This is the face of a 6 g solar toy grasshopper, and it also locks the solar panel in place; 300,000 are needed a year. Measured from the middle of the trunk's top edge at the neck, the neck face is 10.6 mm wide and 9.6 mm deep, with a round-bottomed socket 2.4 mm wide and 12.5 mm long, centred 7.2 mm down. Three bridges cross the socket with undersides 5.2, 5.8 and 6.4 mm down; the first spans 1.6 to 3.5 mm behind the neck, the last ends at 10.6 mm, and the socket floor drops 0.35 mm from 6.1 mm on. The panel starts 0.3 mm behind the neck, its top rises to 2.3 mm above the edge at 2.3 mm back, and shaking lifts it with 0.08 N, on top of the push of a springy pad below it. The head carries two 6 mm self-adhesive eyes and grips a 0.5 mm sheathed wire, threaded from behind, whose two ends form the feelers. It goes on by hand, without tools, and must stay upright.

One push has to fix the head, keep it upright and trap the panel, so I mould everything in one piece of ABS, drawn along the peg. The peg is 12.2 mm long and tapers from 2.25 to 1.4 mm, so that it bends down while its 0.5 mm barb passes the last bridge. The barb's face on the head's side is square, so a pull can't cam it out. That face is an undercut and takes the tool's only slide.

A key on the peg's root stops the head turning. Its small rib crushes 0.05 mm under the first bridge and takes up the play. A tab 4.2 mm wide reaches 2.3 mm behind the neck, over the panel's front edge.

The back is hollow, with 1.1 mm walls, and is cored down into the chin on both sides of the peg's boss. Each cheek has a flat for an eye. Funnels lead the feeler wire into two holes, where three flats touching a 0.44 mm circle squeeze its sheath.

The model, in FreeCAD:

```python
"""Head."""

import math
import FreeCAD as App
import Part
from FreeCAD import Vector

WALL = 1.1
DRAFT = 1.0
SLOPE = math.tan(math.radians(DRAFT))
BELLY_FULLNESS = 2.3  # 2 is an ellipse
BROW_FULLNESS = 3.3
SNOUT_FULLNESS = 1.8  # the chin narrows towards the nose
DEEP = 12
TAB_W, TAB_EDGE_R = 4.2, 0.6
WINDOW_L = 2.1
WINDOW_Y = 1.5
WINDOW_PITCH = 3.55
WINDOWS = [WINDOW_Y + k * WINDOW_PITCH for k in range(3)]
SOCKET_D = 2.4
SOCKET_Z = -7.2
KEY_ROOF = -5.2
CATCH_ROOF = -6.4
BRIDGE_T = WINDOW_L - 0.15
NECK_GAP = 0.1
HEAD_L, HEAD_HALF, HEAD_TOP, HEAD_BOTTOM, NOSE_Z = 7.4, 5.4, 3.35, -9.5, -0.7
HEAD_CURVES = (2.2, 2.3, 1.6)  # fullness of cheek, crown and chin towards the nose
HEAD_WALL, HEAD_ROOF = 1.1, 2
HEAD_TAB_L, HEAD_TAB_UNDER, HEAD_TAB_TOP, HEAD_TAB_RUN_OUT = 2.4, 2.35, 3.6, (-3.4, 2.5)
PEG_D, PEG_TIP_D, PEG_ROOT_L, PEG_L = 2.25, 1.4, 4, 12.2
PEG_Z = SOCKET_Z - (SOCKET_D - PEG_D) / 2  # the peg lies on the socket's floor
KEY_L, CRUSH_W, CRUSH_H, CRUSH = 3.5, 0.6, 0.2, 0.05
BARB_W, BARB_H, BARB_PLAY = 1.2, 0.5, 0.05
EYE_AT, EYE_FORWARD, EYE_DOWN = (4.45, -3.2, -1.3), 23, 6
FEELER_X, FEELER_Z = 1.2, -0.4
FEELER_HOLE_D, FEELER_PRESS, FUNNEL_D = 0.65, 0.06, 1.2  # three flats in each hole squeeze the sheath; inside it opens into a funnel
FEELER_D = 0.5
FOLD_Y = -6.5


def arch(half, mid, crest, fullness, steps=8):
    """Half of a rounded section, from one side over the crest to the other."""
    turns = [k * math.pi / steps for k in range(steps + 1)]
    reach = [(abs(math.cos(t)) ** fullness + abs(math.sin(t)) ** fullness) ** (-1 / fullness) for t in turns]
    points = [Vector(half * r * math.cos(t), mid + (crest - mid) * r * math.sin(t), 0) for t, r in zip(turns, reach)]
    rise = Vector(0, (crest - mid) * math.pi / steps, 0)
    # poles of the cubic spline through the points, one unit of parameter apart, with the end tangents rise and -rise
    poles = [points[0], points[0] + rise * (1 / 3)] + points[1:-1] + [points[-1] + rise * (1 / 3), points[-1]]
    for _ in range(40):
        for i in range(2, steps + 1):
            before = 1 / 4 if i == 2 else 1 / 6
            after = 1 / 4 if i == steps else 1 / 6
            poles[i] = (points[i - 1] - poles[i - 1] * before - poles[i + 1] * after) * (1 / (1 - before - after))
    curve = Part.BSplineCurve()
    curve.buildFromPolesMultsKnots(poles, [4] + [1] * (steps - 1) + [4], [float(k) for k in range(steps + 1)], False, 3)
    return curve.toShape()


def section(y, half, bottom, top, mid, above, below):
    """A section across the body, widest at mid."""
    face = Part.Face(Part.Wire([arch(half, mid, bottom, below), arch(half, mid, top, above)]))
    # join the two tangent arches into one smooth outline
    unify = Part.ShapeUpgrade.UnifySameDomain(face, True, True, True)
    unify.build()
    outline = unify.shape()
    outline.Placement = App.Placement(Vector(0, y, 0), App.Rotation(Vector(1, 0, 0), 90))
    return outline.Wires[0]


def across(points, width):
    """A side outline of (y, z) points, extruded evenly to both sides."""
    corners = [Vector(-width / 2, y, z) for y, z in points]
    return Part.Face(Part.makePolygon(corners + corners[:1])).extrude(Vector(width, 0, 0))


def gripping_hole(bore, grip, length):
    """A round hole towards -y with three flats, which touch a circle of the diameter grip."""
    corners = [Vector(grip * math.cos(math.radians(a)), 0, grip * math.sin(math.radians(a))) for a in (90, 210, 330)]
    flats = Part.Face(Part.makePolygon(corners + corners[:1])).extrude(Vector(0, -length, 0))
    return Part.makeCylinder(bore / 2, length, Vector(0, 0, 0), Vector(0, -1, 0)).common(flats)


def beyond(point, normal):
    """A large block on the side of a plane that its normal points to."""
    block = Part.makeBox(60, 60, 30, Vector(-30, -30, 0))
    block.Placement = App.Placement(point, App.Rotation(Vector(0, 0, 1), normal))
    return block


def skull(inset=0):
    """The head's dome; an inset gives the hollow in its back."""
    rows = []
    for turn in (0, 13, 26, 39, 52, 64, 75, 85):
        along = math.sin(math.radians(turn))
        cheek, crown, chin = [(1 - along ** n) ** (1 / n) * (1 - 0.03 * along) for n in HEAD_CURVES]
        rows.append(section(-NECK_GAP - along * (HEAD_L - inset), (HEAD_HALF - inset) * cheek, NOSE_Z + (HEAD_BOTTOM + inset - NOSE_Z) * chin,
                            NOSE_Z + (HEAD_TOP - inset - NOSE_Z) * crown, NOSE_Z * (1 - crown),
                            BROW_FULLNESS, BELLY_FULLNESS + (SNOUT_FULLNESS - BELLY_FULLNESS) * along))
    # the loft is a hair fuller on one side, which belongs at -x
    return Part.makeLoft(rows, True, False, False, 8).mirror(Vector(0, 0, 0), Vector(1, 0, 0))


def cheek(side, inset=0):
    """What lies outside the flat that an eye sticks on."""
    forward, down = math.radians(EYE_FORWARD), math.radians(EYE_DOWN)
    normal = Vector(side * math.cos(forward) * math.cos(down), -math.sin(forward) * math.cos(down), -math.sin(down))
    return beyond(Vector(side * EYE_AT[0], *EYE_AT[1:]) - normal * inset, normal)


def head_tab():
    """The tab is thickest at the neck face, where the mould parts, and is drafted both ways from there."""
    neck, tip, lean = -NECK_GAP, HEAD_TAB_L - NECK_GAP, HEAD_TAB_L * SLOPE
    x = -TAB_W / 2
    top = Vector(x, neck, HEAD_TAB_TOP)
    run_out = Vector(x, *HEAD_TAB_RUN_OUT)
    # the arc leaves the neck face with the draft's slope
    inward = Vector(0, SLOPE, -1).normalize()
    chord = run_out - top
    radius = chord.dot(chord) / (2 * chord.dot(inward))
    centre = top + inward * radius
    middle = centre + ((top - centre) + (run_out - centre)).normalize() * radius
    outline = Part.makePolygon([run_out, Vector(x, HEAD_TAB_RUN_OUT[0], HEAD_TAB_UNDER - lean), Vector(x, neck, HEAD_TAB_UNDER - lean), top])
    arc = Part.Arc(top, middle, run_out).toShape()
    tab = Part.Face(Part.Wire(outline.Edges + [arc])).extrude(Vector(TAB_W, 0, 0))
    tab = tab.makeFillet(TAB_EDGE_R, [e for e in tab.Edges if isinstance(e.Curve, Part.Circle)])

    rows = []
    for y, less in ((neck, 0), (tip, lean)):
        half, low, high = TAB_W / 2 - less, HEAD_TAB_UNDER - lean + less, HEAD_TAB_TOP - less
        r, k = TAB_EDGE_R, TAB_EDGE_R * math.sqrt(0.5)
        a, b = Vector(-half, y, low), Vector(half, y, low)
        c, d = Vector(half, y, high - r), Vector(half - r, y, high)
        e, f = Vector(-half + r, y, high), Vector(-half, y, high - r)
        rows.append(Part.Wire([
            Part.LineSegment(a, b).toShape(),
            Part.LineSegment(b, c).toShape(),
            Part.Arc(c, Vector(half - r + k, y, high - r + k), d).toShape(),
            Part.LineSegment(d, e).toShape(),
            Part.Arc(e, Vector(-half + r - k, y, high - r + k), f).toShape(),
            Part.LineSegment(f, a).toShape(),
        ]))
    return tab.fuse(Part.makeLoft(rows, True, True)).removeSplitter()


KEY_TOP = KEY_ROOF + CRUSH - CRUSH_H


def head_room():
    """The hollow in the head's back: cored down into the chin on both sides of the peg's boss, with a funnel and a hole for each antenna."""
    hole = gripping_hole(FEELER_HOLE_D, FEELER_D - FEELER_PRESS, 2 * HEAD_WALL)
    room = skull(HEAD_WALL)
    for side in (1, -1):
        room = room.cut(cheek(side, HEAD_WALL))
    room = room.cut(beyond(Vector(0, 0, HEAD_ROOF), Vector(0, -SLOPE, 1)))
    rows = []
    for y in (0, HEAD_L):
        half = (PEG_D + 0.1 + 2 * y * SLOPE) / 2
        high = KEY_TOP + CRUSH_H + y * SLOPE + 0.05
        low = high - DEEP
        rows.append(Part.makePolygon([Vector(-half, -y, low), Vector(half, -y, low), Vector(half, -y, high), Vector(-half, -y, high), Vector(-half, -y, low)]))
    room = room.cut(Part.makeLoft(rows, True, True))
    for x in (FEELER_X, -FEELER_X):
        start = Vector(x, FOLD_Y + FUNNEL_D / 2, FEELER_Z)
        room = room.fuse(Part.makeCone(FUNNEL_D / 2, (FEELER_D - FEELER_PRESS) / 2 - 0.01, FUNNEL_D / 2, start, Vector(0, -1, 0)))
        room = room.fuse(hole.translated(start))
    return room.removeSplitter()


def head_peg():
    """A stiff, keyed root and a tapered shank, which bends down to let its barb under the trunk's last bridge."""
    catch = WINDOWS[2] + (WINDOW_L + BRIDGE_T) / 2 + WALL * SLOPE + BARB_PLAY  # behind the rear edge of that bridge
    root, crest = -NECK_GAP, CATCH_ROOF + BARB_H
    points = [(0, root), (PEG_D / 2, root), (PEG_D / 2, PEG_ROOT_L), (PEG_TIP_D / 2, PEG_L - 0.4), (PEG_TIP_D / 4, PEG_L), (0, PEG_L), (0, root)]
    profile = Part.Face(Part.makePolygon([Vector(x, y, PEG_Z) for x, y in points]))
    peg = profile.revolve(Vector(0, 0, PEG_Z), Vector(0, 1, 0), 360)
    # the key keeps the head upright, and its crush rib takes up the play under the first bridge
    peg = peg.fuse(across([(root, PEG_Z), (KEY_L, PEG_Z), (KEY_L, KEY_TOP - 0.5), (KEY_L - 0.5, KEY_TOP), (root, KEY_TOP)], PEG_D))
    peg = peg.fuse(across([(root, KEY_TOP), (KEY_L - 0.6, KEY_TOP), (KEY_L - 1, KEY_TOP + CRUSH_H), (root, KEY_TOP + CRUSH_H)], CRUSH_W))
    # barb: 30 degrees to go in, and a square face that a pull can't cam out
    land, nose = catch + 0.2, PEG_L - 0.1
    peg = peg.fuse(across([(catch, PEG_Z), (nose, PEG_Z), (nose, crest - (nose - land) * math.tan(math.radians(30))), (land, crest), (catch, crest)], BARB_W))
    return peg.removeSplitter()


def make_head():
    head = skull()
    for side in (1, -1):
        head = head.cut(cheek(side))
    head = head.fuse(head_tab()).removeSplitter()
    head = head.cut(head_room())
    return head.fuse(head_peg()).removeSplitter()


result = make_head()
Part.show(result)
```
